- One of two side plates that join a vacuum gripper's hanging point to its tilt gearbox. Both plates are to be identical, 112 mm apart.
- Datum: tilt axis; (forward, up) in mm.
- Gearbox: 64 mm boss on the axis; four M8 on a 95 mm circle, the first at 53 degrees.
- Hanging block: M8 at (−160, 322.5) and (−115, 322.5).
- Rear plate: M8 at (−222.5, 278) and (−222.5, 176).
- Air distributor: M6 at (−370, 95) and (−320, 95).
- Two limit switches: M3 pairs 16 mm apart, 52 mm from the axis, at 82 and 188 degrees.
- Load: part of 370 N, 180 mm in front of the axis; tilt torque 125 N m, shared by two plates.
- 40 a year.

All neighbours bolt on from the side, so a flat plate can join them without a bend or weld. Laser cutting makes the outline and nearly all holes in one pass, and identical plates need one program.

It is 8 mm 6061. The narrowest part of the neck is about 105 mm wide. There the part's weight bends the pair with 370 x 0.36 = 133 N m, which makes about 5 MPa. Strength would allow less, but 8 mm also holds the M3 threads of the switches, and the plate hangs on the lifted side, where aluminium saves payload.

The gearbox boss sits in a 64.4 mm hole. Its four screws take the torque at about 330 N each. The outline runs from the upper block down to the axis and back to the distributor, with all corners rounded 6 mm.

The part in CadQuery (millimetres):

```python
"""Cheek."""

import math
import cadquery as cq

SIDES = (-1, 1)
CLEAR = {3: 3.4, 4: 4.5, 5: 5.5, 6: 6.6, 8: 9, 10: 11, 12: 13.5, 16: 17.5, 20: 22}  # ISO 273 medium


def polar(r, angle):
    return r * math.cos(math.radians(angle)), r * math.sin(math.radians(angle))


def ring_of(pcd, count, first=0):
    return [polar(pcd / 2, first + 360 * k / count) for k in range(count)]


HOUSING_Z = 1495
BAR_Y, BAR_Z, DRIVE_SLOPE = 150, 1160, 8
CHEEK_T = 8
CHEEK_R = 8
CHEEK_OUTLINE = [(-85, 1495), (40, 1495), (70, 1470), (92, 1322), (20, 1306), (20, 1292), (95, 1283), (212, 1195), (212, 1135), (185, 1098), (120, 1092), (95, 1058), (65, 1058), (13, 1124), (-45, 1122), (-80, 1090), (-100, 1090), (-137, 1116), (-240, 1103), (-240, 1268), (-85, 1285)]
HEAD_FRONT = -80
HEAD_BLOCK_T = 25
HEAD_BLOCK_SCREWS = (-10, 35)
HEAD_PLATE_T = 15
HEAD_PLATE_SCREWS = (1438, 1336)
HEAD_BLOCK_Z = HOUSING_Z - HEAD_BLOCK_T
REDUCER_BOSS = 64
DISTRIBUTOR_Y = -195
DISTRIBUTOR_Z = 1245
DISTRIBUTOR_SCREWS = 25
SENSOR_SCREW_R = 52
SENSOR_SCREWS = 8
SENSOR_ANGLES = (188, 82)  # each switches 8 degrees before the target stands in front of it
SENSOR_THREAD = 3
CHEEK_SCREWS = ([(y, HEAD_BLOCK_Z + HEAD_BLOCK_T / 2) for y in HEAD_BLOCK_SCREWS] + [(BAR_Y + y, BAR_Z + z) for y, z in ring_of(95, 4, 45 + DRIVE_SLOPE)])
ARM_SCREWS = [(HEAD_FRONT + HEAD_PLATE_T / 2, z) for z in HEAD_PLATE_SCREWS]
BRIDGE_SCREWS = [(DISTRIBUTOR_Y + j * DISTRIBUTOR_SCREWS, DISTRIBUTOR_Z + 10) for j in SIDES]


def about_tilt_axis(points):
    return [(y - BAR_Y, z - BAR_Z) for y, z in points]


def sensor_holes():
    holes = []
    for angle in SENSOR_ANGLES:
        x, y = polar(SENSOR_SCREW_R, angle)
        for j in SIDES:
            dx, dy = polar(j * SENSOR_SCREWS, angle + 90)
            holes.append((x + dx, y + dy))
    return holes


# The side plate of the gripper, about the tilt axis: x forward, y up.
cheek = (
    cq.Workplane("XY")
    .polyline(about_tilt_axis(CHEEK_OUTLINE))
    .close()
    .extrude(CHEEK_T)
    .edges("|Z")
    .fillet(CHEEK_R * 0.75)
)

result = (
    cheek.faces(">Z")
    .workplane(origin=(0, 0, 0))
    .hole(REDUCER_BOSS + 0.4)
    .pushPoints(about_tilt_axis(CHEEK_SCREWS + ARM_SCREWS))
    .hole(CLEAR[8])
    .pushPoints(about_tilt_axis(BRIDGE_SCREWS))
    .hole(CLEAR[6])
    .pushPoints(sensor_holes())
    .hole(SENSOR_THREAD)
)
```
